An operator clears jams through the open end of a conveyor's head. This part covers that end while the conveyor runs, and keeps chips from flying out.

Datum: the head's top front edge, in mm.
- The head is 593 wide outside. Its side walls reach 211 down.
- Cover the front to at least 190 down, and lap round both side walls by at least 15.
- Three hinges sit at the middle and 267 to each side. Their pins lie 4 ahead of the edge and 4 above it. Their hanging leaves are 50 wide, with a front face 1.5 ahead of the edge.
- Opened, it lies back on the head's flat top. A motor foot stands there, 206 behind the edge.
- One hand lifts it, with 30 N at most.
- Coolant splash; 200 a year.

The motor foot limits the length. Laid back, the free edge must stop short of 206, so I end the flap 204 below the head's top. It then lies to 204 behind the edge, with 2 to spare, and covers more than the 190 asked for.

It is 2.5 mm S235, laser-cut and folded at both sides. The face is 601 wide and 202 high. The flanges are 24 deep and leave 1.5 to each side wall. They lap the walls by 20 and stiffen the face's upright edges. Their free corners are rounded, 8 at the bottom, where the hand takes hold, and 3 at the top.

The sheet weighs about 2.5 kg, so lifting it by the lower edge takes about 2.5 x 9.81 / 2 = 12 N. The face is plain, and the hinge leaves are welded to its back.

CAD program (FreeCAD, mm):

```python
"""Flap. The origin is the middle of the front face's top edge, 4 ahead of the head's top front edge and 2 below it; x points back along the head, z up."""

import FreeCAD as App
import Part
from FreeCAD import Vector

FLAP_H = 202
FLAP_W = 601
FLAP_T = 2.5
FLAP_FLANGE = 24
FLAP_LOWER_CORNER, FLAP_UPPER_CORNER = 8, 3


def rounded_block(length, width, height, corner, r):
    """Box from its low corner, with its two upright edges on the low x side rounded to r."""
    block = Part.makeBox(length, width, height, corner)
    upright = [e for e in block.Edges
               if abs(e.CenterOfMass.x - corner.x) < 0.01
               and abs(e.CenterOfMass.z - corner.z - height / 2) < 0.01]
    return block.makeFillet(r, upright)


def flange_edges(shape, z):
    """Edges across the sheet at the free ends of the flanges, at height z."""
    return [e for e in shape.Edges
            if abs(e.CenterOfMass.x - FLAP_FLANGE) < 0.01
            and abs(e.CenterOfMass.z - z) < 0.01]


# the inside radius of the bends is the sheet's thickness
outer = rounded_block(FLAP_FLANGE, FLAP_W, FLAP_H,
                      Vector(0, -FLAP_W / 2, -FLAP_H), 2 * FLAP_T)
inner = rounded_block(FLAP_FLANGE, FLAP_W - 2 * FLAP_T, FLAP_H + 2,
                      Vector(FLAP_T, -FLAP_W / 2 + FLAP_T, -FLAP_H - 1), FLAP_T)
flap = outer.cut(inner)

flap = flap.makeFillet(FLAP_LOWER_CORNER, flange_edges(flap, -FLAP_H))
flap = flap.makeFillet(FLAP_UPPER_CORNER, flange_edges(flap, 0))

result = flap
Part.show(result)
```
